Closes the back of a fibre plug's housing and anchors the cord. Datum: housing's rear face plus 0.25 mm gap; minus is forward.

- Housing: rear face 11 x 6.8 mm. Bore 7.44 x 3.44 at -4.65, opening 0.5° per side rearward, with a round 4.92 guide through it. Side windows 3.3 high, rear edges at -10.95, raked 15°; bore there ±3.67. A tool must be able to release the joint through them.
- Spring, 4.6 outside: seats at -4.65, up to 10.8 N.
- A moving spacer, 6.3 x 3, must stop at -12.55.
- Cord: 3 mm, passes through. Its yarn is crimped on this part by a ring of 5.05 bore, from 4.85 to 9.35.
- Boot: lip of 5.1 bore, 0.7 long, from 3.25; it must not pull off.
- Loads: 50 N along the cord; 33 N sideways at 9.35.
- 500,000 a year.

One moulding in PBT-GF30 does four jobs: latch, spring seat, travel stop and crimp post.

**Latch.** Two arms, 0.85 mm thick, reach forward from the spigot. Their barbs bend in 0.43 mm at about 6.3 mm from the root, a strain of 1.4%. The 15° rake draws them deeper into the windows under load; 61 N, cord and spring together, shared by both gives 13 MPa of plain tension, and 15 MPa at the barbs, where the hollow thins them. The arms are hollowed to 5.7 mm so that they bend clear of the spring, and their tips stop the spacer.

**Spigot.** It fills the housing's bore with 0.05 mm of play per side. Six crush ribs take that up, so a side pull does not rock the joint.

**Post.** It is 5 mm across with a passage of 3.2 mm, wide enough for the cord. The side load puts 20 MPa in its root. Three grooves 0.15 mm deep hold the yarn. In front of them a 5.9 mm bead stops the ring and traps the boot's lip against the collar.

The part in CadQuery (millimetres):

```python
"""Rear body."""

from math import radians, tan
import cadquery as cq

DRAFT = 0.5
PLAY = 0.2
FERRULE_L = 8
FERRULE_OUT = 1.1  # how far the ferrule stands out of the housing's front
FERRULE_TRAVEL = 1.5
SHOULDER_L = 2
SHOULDER_W = 7
SHOULDER_H = 3
FLANGE_D = 11
FLANGE_H = 6.8
HOUSING_L = 23.2
LATCH_X = 12.5
BORE_R, SPRING_GUIDE_D = 0.2, 4.75
SPACER_L = 2.5
SEAM = 0.25  # gap to the housing: the overtravel that lets the barbs click in
COLLAR_L, COLLAR_LAND, COLLAR_END_D = 3.25, 1.4, 8
SPIGOT_L, SPIGOT_PLAY, CRUSH_RIB_W, CRUSH_RIB_Y = 4.65, 0.1, 0.5, 2.9
ARM_T, ARM_H, ARM_HOLLOW_D, BARB, BARB_LAND = 0.85, 2.7, 5.7, 0.5, 0.5
ARM_Y = (SHOULDER_W + PLAY) / 2
RAKE = tan(radians(15))  # a pull on the cord draws the barbs into their windows
POST_D, POST_L, PASSAGE_D = 5, 6.1, 3.2  # the passage slides over the cord's jacket
BEAD_X, BEAD_END, BEAD_D = 0.8, 1.6, 5.9  # on the post: holds the boot's lip and stops the crimp ring
POST_GROOVES, POST_GROOVE_X, POST_PITCH, POST_GROOVE_DEPTH = 3, 0.9, 1.3, 0.15  # behind the bead
FERRULE_X = -FERRULE_OUT
SPACER_X = FERRULE_X + FERRULE_L
STEP_X = SPACER_X - SHOULDER_L
SPRING_GUIDE_X = SPACER_X + SPACER_L - PLAY
ARM_TIP_X = SPACER_X + SPACER_L + FERRULE_TRAVEL
REAR_X = HOUSING_L + SEAM
SEAT_X = REAR_X - SPIGOT_L


def turned(outside):
    """A body of revolution about X, from (x, diameter) corners listed front to rear."""
    corners = [(outside[0][0], 0), *outside, (outside[-1][0], 0)]
    profile = cq.Workplane("XY").polyline([(x, d / 2) for x, d in corners]).close()
    return profile.revolve(360, (0, 0, 0), (1, 0, 0))


def drafted(width, height, radius=0, y=0):
    """A block as long as the spigot, which widens to the rear with the bore's draft."""
    sections = []
    for grow in (0, SPIGOT_L * tan(radians(DRAFT))):
        section = cq.Sketch().rect(width + 2 * grow, height + 2 * grow)
        if radius:
            section = section.vertices().fillet(radius + grow).reset()
        sections.append(section)
    front, rear = sections
    return (
        cq.Workplane("YZ", origin=(-SPIGOT_L, y, 0))
        .placeSketch(front, rear.moved(cq.Location(cq.Vector(0, 0, SPIGOT_L))))
        .loft()
    )


def bore_sizes(x):
    """Width, height and spring guide's diameter of the housing's drafted bore at x."""
    spread = 2 * tan(radians(DRAFT))
    room = PLAY + spread * (x - STEP_X)
    return SHOULDER_W + room, SHOULDER_H + room, SPRING_GUIDE_D + spread * (x - SPRING_GUIDE_X)


def grooved(d, start=0):
    """(x, diameter) corners of the crimp grooves, which post, yarn and ring share."""
    groove = [(-0.5, d), (-0.2, d - 2 * POST_GROOVE_DEPTH), (0.2, d - 2 * POST_GROOVE_DEPTH), (0.5, d)]
    return [(start + POST_GROOVE_X + k * POST_PITCH + x, across) for k in range(POST_GROOVES) for x, across in groove]


def fibre_passage():
    """Hollows the arms, so that they bend clear of the main spring, and runs on through spigot and post."""
    return turned([(ARM_TIP_X - REAR_X, ARM_HOLLOW_D + PLAY), (-SPIGOT_L, ARM_HOLLOW_D), (-SPIGOT_L, PASSAGE_D + 0.25), (COLLAR_L + POST_L, PASSAGE_D)])


end, tip, catch = COLLAR_L + POST_L, ARM_TIP_X - REAR_X, LATCH_X - REAR_X
inner, bead, stop = ARM_Y - ARM_T, COLLAR_L + BEAD_X, COLLAR_L + BEAD_END
width, height, guide = bore_sizes(SEAT_X)

collar = turned([(0, FLANGE_D), (COLLAR_LAND, FLANGE_D), (COLLAR_L, COLLAR_END_D)]).intersect(
    cq.Workplane("XY").box(COLLAR_L, FLANGE_D + 1, FLANGE_H, centered=(False, True, True))
)

# crimp post
post = turned([(COLLAR_L, POST_D), (bead, POST_D), (bead, BEAD_D), (stop - 0.4, BEAD_D), (stop, BEAD_D - 0.15), (stop, POST_D),
               *grooved(POST_D, stop), (end - 0.2, POST_D), (end, POST_D - 0.4)])

# spigot: takes the cord's side pull and seats the main spring
spigot = drafted(width - SPIGOT_PLAY, height - SPIGOT_PLAY, BORE_R).union(
    turned([(-SPIGOT_L, guide - SPIGOT_PLAY), (0, bore_sizes(REAR_X)[2] - SPIGOT_PLAY)])
)

# six crush ribs take up its play
spigot = spigot.union(drafted(width, CRUSH_RIB_W))
for y in (-CRUSH_RIB_Y, CRUSH_RIB_Y):
    spigot = spigot.union(drafted(CRUSH_RIB_W, height, y=y))

# latch arms, whose tips end the ferrule's travel
arms = (
    cq.Workplane("XY")
    .polyline([(tip, inner), (-SPIGOT_L - 0.4, inner), (-SPIGOT_L, inner - 0.2), (-SPIGOT_L, ARM_Y), (catch, ARM_Y), (catch + BARB * RAKE, ARM_Y + BARB),
               (catch - BARB_LAND, ARM_Y + BARB), (tip, ARM_Y - PLAY)])
    .close()
    .extrude(ARM_H / 2, both=True)
    .mirror("XZ", union=True)
)

result = collar.union(post).union(spigot).union(arms).cut(fibre_passage())
```
